Two water tanks in a cleaning robot need a floor to stand on, with its underside 402 mm above ground. x is from the centre line, y positive to the rear. The front tank covers x ±212, y −252 to 22, and holds 400 N of water; the rear one x ±198, y 26 to 245, 300 N. They can shift 4 mm. Fittings poke down: 47 mm across at (±85, −102), 28 mm at (±150, −14) and (0, −190), 34 mm at (−158, 214). Side frames face inward at x ±218, with plain 6.6 mm holes for M6 screws, put in from outside, 16 mm below your underside at y −85 and −25. Legs under it: M6 at (±112, −279), plain rests near (186, 218) and (−186, 176). A post 92 wide stands on it from y 252 to 293. The battery, y 22 to 197, slides out sideways just beneath, with its strap 2.5 mm below your underside. Stay within y −310 to 305. Leaks happen. 1,000 a year.

A single 4 mm S235 sheet, laser-cut, bent and powder-coated, spans the side frames. Its side flanges, about 30 mm high, stiffen it and take the M6 screws, in weld nuts on their inner faces. They turn down ahead of y = 10, where the frame's holes are, and up from y = 24 to 215, because a flange hanging there would stop the battery. The sheet narrows toward the front legs and ends in a tongue, 132 mm wide, under the rear post. Holes of 60, 42 and 48 mm pass the fittings with at least 6 mm all round, more than the tanks can shift. The water in the front tank presses with 400 / (0.424 × 0.274) = 3.4 kPa. Taken as a strip 436 mm wide, the sheet sees about 31 MPa before the holes and sags less than 1.5 mm, which a plastic tank follows. The battery's strap sets the thickness: the rear tank presses as hard, with 300 / (0.396 × 0.219) = 3.5 kPa, and the strap has only 2.5 mm. There the sheet sags 5 × 0.0035 × 436⁴ / (384 × 210 000 × 4³ / 12) = 1.5 mm, which leaves 1 mm. A 3 mm sheet would sag about 3.5 mm: under a full tank it would lie on the strap, and the battery wouldn't slide out. With the underside at 402, the tanks and the rear post stand at 406, 1 mm higher than on a 3 mm sheet. The post's designer is asked to cut it 1 mm shorter at its foot, so that its screw holes further up stay where they are.

The model, in build123d:

```python
"""Shelf."""

import math
from build123d import *

SIDES = (1, -1)
X, Y, Z = Vector(1, 0, 0), Vector(0, 1, 0), Vector(0, 0, 1)
CLEAR = {3: 3.4, 4: 4.5, 5: 5.5, 6: 6.6, 8: 9}


def at(x, y, z, way=Z):
    """A place whose z points this way; a screw put there has its head on that side."""
    return Location(Plane((x, y, z), Y if abs(Vector(way).X) > 0.9 else X, way))


def drill(places, d, deep=12, above=1):
    """Holes from each place along its -z."""
    add([Solid.make_cylinder(d / 2, deep + above, Plane(p).offset(-deep)) for p in places], mode=Mode.SUBTRACT)


def outline(points, radius=0):
    """A flat shape; a third number rounds that corner differently."""
    edges, corners = [], []
    for k, point in enumerate(points):
        p, a, b = (Vector(*points[i % len(points)][:2]) for i in (k, k - 1, k + 1))
        r, u, v = point[2] if len(point) > 2 else radius, (a - p).normalized(), (b - p).normalized()
        half = math.radians(u.get_angle(v)) / 2
        corners.append((p + u * (r / math.tan(half)), p + (u + v).normalized() * (r / math.sin(half) - r), p + v * (r / math.tan(half)), r))
    for (a, m, b, r), following in zip(corners, corners[1:] + corners[:1]):
        edges += [Edge.make_three_point_arc(a, m, b)] if r else []
        edges += [Edge.make_line(b, following[0])] if (b - following[0]).length > 1e-6 else []
    face = Face(Wire(edges))
    return face if face.normal_at().Z > 0 else -face


def mirrored(half):
    return half + [(-p[0], *p[1:]) for p in half[::-1]]


def bent(line, t, r=None):
    """The section of a sheet whose middle runs through these points, with the inner radius r at each bend."""
    p, r, sides = [Vector(*v) for v in line], r or t, []
    ways = [(b - a).normalized() for a, b in zip(p, p[1:])]
    for s in SIDES:
        side = []
        for k, point in enumerate(p):
            u, v = ways[max(k - 1, 0)], ways[min(k, len(ways) - 1)]
            corner = point + Z.cross(u + v) * (s * t / 2 / (1 + u.dot(v)))
            side.append((corner.X, corner.Y, 0 if k in (0, len(ways)) else r if u.cross(v).Z * s > 0 else r + t))
        sides.append(side)
    return outline(sides[0] + sides[1][::-1])


def prism(face, plane, start, end, mode=Mode.ADD):
    """Extrudes a flat shape from start to end along the plane's normal."""
    with BuildSketch(plane.offset(start), mode=Mode.PRIVATE) as sketch:
        add(face)
    extrude(sketch.sketch, amount=end - start, dir=plane.z_dir, mode=mode)


FRONT_VIEW = Plane.XZ
SHELF_Z = 402
SHELF_T = 4  # at 3, a full tank would press it on to the battery's strap
FRAME_X = 218
FRAME_T = 3
LEGS = [Pos(s * 112, -296, 0) * Rot(0, 0, -90) for s in SIDES] + [Pos(200, 218, 0), Pos(-200, 176, 0) * Rot(0, 0, 180)]
SHELF_SIDE_SCREWS = [at(s * (FRAME_X + FRAME_T), y, SHELF_Z - 16, X * s) for s in SIDES for y in (-85, -25)]
TANK_Z = SHELF_Z + SHELF_T
FILTER_AT = [(85, -102), (-85, -102)]
CLEAN_OUT = (-150, -14)
CLEAN_IN = (150, -14)
RECYCLED_IN = (0, -190)
DIRTY_OUT = (-158, 214)
SHELF_SCREWS = [leg * Pos(-17, 0, SHELF_Z + SHELF_T) for leg in LEGS[:2]]

x, z = FRAME_X - SHELF_T / 2 - 0.1, SHELF_Z + SHELF_T / 2
with BuildPart() as shelf:
    prism(bent([(-x, z - 30), (-x, z), (x, z), (x, z - 30)], SHELF_T), FRONT_VIEW, -10, 215)
    prism(bent([(-x, z + 30), (-x, z), (x, z), (x, z + 30)], SHELF_T), FRONT_VIEW, -215, -24)  # turned up here, to let the battery pass
    flat = x - 1.5 * SHELF_T
    prism(outline(mirrored([(132, -304, 10), (flat - 4, -225, 10), (flat - 4, 246, 20), (66, 246, 6), (66, 298, 8)])), Plane.XY, SHELF_Z, SHELF_Z + SHELF_T)
    for spots, d in ((FILTER_AT, 60), ((CLEAN_OUT, CLEAN_IN, RECYCLED_IN), 42), ([DIRTY_OUT], 48)):
        drill([Pos(x, y, TANK_Z) for x, y in spots], d)
    drill(SHELF_SCREWS + SHELF_SIDE_SCREWS, CLEAR[6])

result = shelf.part
```
